The last segment of the thumb on a gesturing, mirror-faced hand for the stage. A spring joins it to the thumb, and a rod pivoted on a small post behind it makes it curl.

Datum: middle of the root end, on the front face; Y toward the tip.

- A close-wound spring, 6 mm across, enters the root end along Y, 5.5 mm behind the front face. It needs 6 mm bonded and a few millimetres of free coil.
- The post is a flat tab, 4 mm wide and 1.5 mm thick, 13 mm from foot to pivot. It stands at Y 25, with its pivot 18 mm behind the front face. The pivot axis is turned 14° clockwise from straight across, seen from the front.
- The rod pulls or pushes the pivot with up to 5 N.
- A flat mirror covers the front face.
- Room: 20 mm wide, 33 mm long, 16 mm deep.
- It should look like a thumb. Ten a year, kept dry.

I rout this from pine: light at the end of a soft spring, and easy to bore and glue.

The block is 30 mm long and 14 mm thick, and narrows from 18 to 15 mm. Corners of 7 mm radius round the end. Over the last 16 mm the back slopes at 15°, which thins the tip to 9.7 mm and gives it a thumb's profile.

The post sits in a slot 1.6 mm wide, turned by the 14°. The slot's flat sides hold the tab, so the pivot's direction needs no fixture. Its floor lies 5 mm behind the front face, where the post's foot must stand. At Y 25 that leaves about 6 mm of slot. The pivot is 7 mm outside the wood, so 5 N puts only 35 N mm on the glued joint.

The spring seat is 9 mm deep: 6 mm at 6.2 mm diameter for epoxy, then 3 mm at 6.8 mm, where the coils stay free.

The model, in build123d:

```python
"""Thumb tip."""

import math
from collections import namedtuple
from build123d import *

BLOCK_T = 14
SPRING_D = 6
SPRING_DEPTH = 5.5
GLUE_PLAY, GLUED = 0.2, 6  # a seat is so much wider than its spring over so much of its depth, for the epoxy
RELIEF = 0.8  # nearer its mouth a deep seat is so much wider than the spring, whose coils stay dry and free there
LEAD_IN = 0.3  # at the mouth of each seat
TIPS = {  # width at the root, width at the end, length, corner radius
    "Narrow": (17, 15, 22, 7), "Wide": (18, 17, 22, 8), "Short": (16, 14, 17, 5), "Thumb": (18, 15, 30, 7)}
TIP_SLOPE, TIP_SLOPE_RUN = 15, 16  # the back of a tip thins toward its end
TIP_POST_AT = 5  # from the end of the tip
END_SEAT = 9
TIP_SEAT = 6
TAB_T = 1.5
TAB_W = 4
TAB_SLOT, TAB_FLOOR = TAB_T + 0.1, 5  # the slot's width, and its floor behind the glue face, on which the post stands
THUMB_POST_TURN = -14  # it turns the slot, and so the post's pivot axis, clockwise seen from the front


def post_slot(kind):
    """The middle of the floor of the slot in a tip."""
    return Pos(0, TIPS[kind][2] - TIP_POST_AT, -TAB_FLOOR) * Rot(0, 0, THUMB_POST_TURN if kind == "Thumb" else 0)


Bore = namedtuple("Bore", "at along d depth mouth")  # depth: of the full diameter; mouth: its countersink


def outline(corners):
    with BuildSketch() as sketch:
        Polygon(*(corner[:2] for corner in corners), align=None)
        for x, y, radius in corners:
            if radius:
                fillet(sketch.vertices().sort_by_distance((x, y, 0))[0], radius)
    return sketch.sketch


def drill(bores):
    """Drills into the part that is being built; each hole ends in the point of a 118 degree drill."""
    low = (Align.CENTER, Align.CENTER, Align.MIN)
    for bore in bores:
        mouth, r = Plane(bore.at, z_dir=bore.along), bore.d / 2
        with Locations(mouth.offset(-2)):
            Cylinder(r, bore.depth + 2, align=low, mode=Mode.SUBTRACT)
        with Locations(mouth.offset(bore.depth)):
            Cone(r, 0, r / math.tan(math.radians(59)), align=low, mode=Mode.SUBTRACT)
        if bore.mouth:
            with Locations(mouth.offset(-1.5)):
                Cone(bore.mouth / 2 + 1.5, r / 2, (bore.mouth - r) / 2 + 1.5, align=low, mode=Mode.SUBTRACT)


def seat(mouth, depth, way=-1, d=SPRING_D, under=SPRING_DEPTH):
    """The bores of a spring's seat; it runs from the mouth toward the wrist, or away from it with way = 1."""
    at = mouth * Pos(0, 0, -under)
    glued = Bore(at.position, Plane(at).y_dir * way, d + GLUE_PLAY, depth, 0)
    *inner, outer = [glued, glued._replace(d=d + RELIEF, depth=depth - GLUED)] if depth >= 1.5 * GLUED else [glued]
    return [*inner, outer._replace(mouth=outer.d + 2 * LEAD_IN)]


def tip_corners(kind):
    root, end, length, radius = TIPS[kind]
    return [(-root / 2, 0, 0), (root / 2, 0, 0), (end / 2, length, radius), (-end / 2, length, radius)]


def tip_back(kind, y):
    """The height of a tip's back at y."""
    return -BLOCK_T + max(y - (TIPS[kind][2] - TIP_SLOPE_RUN), 0) * math.tan(math.radians(TIP_SLOPE))


def tip_seat(kind):
    return END_SEAT if kind == "Thumb" else TIP_SEAT


def tip_bores(kind):
    return seat(Pos(), tip_seat(kind), 1)


kind = "Thumb"

width, _, length, _ = TIPS[kind]
with BuildPart() as part:
    extrude(outline(tip_corners(kind)), amount=-BLOCK_T)
    with BuildSketch(Plane.YZ):
        Polygon((length - TIP_SLOPE_RUN, -BLOCK_T), (length + 1, -BLOCK_T), (length + 1, tip_back(kind, length + 1)), align=None)
    extrude(amount=width, both=True, mode=Mode.SUBTRACT)
    with BuildSketch(Plane(post_slot(kind))):
        SlotCenterToCenter(TAB_W, TAB_SLOT, rotation=90)
    extrude(amount=-BLOCK_T, mode=Mode.SUBTRACT)
    drill(tip_bores(kind))

result = part.part
```
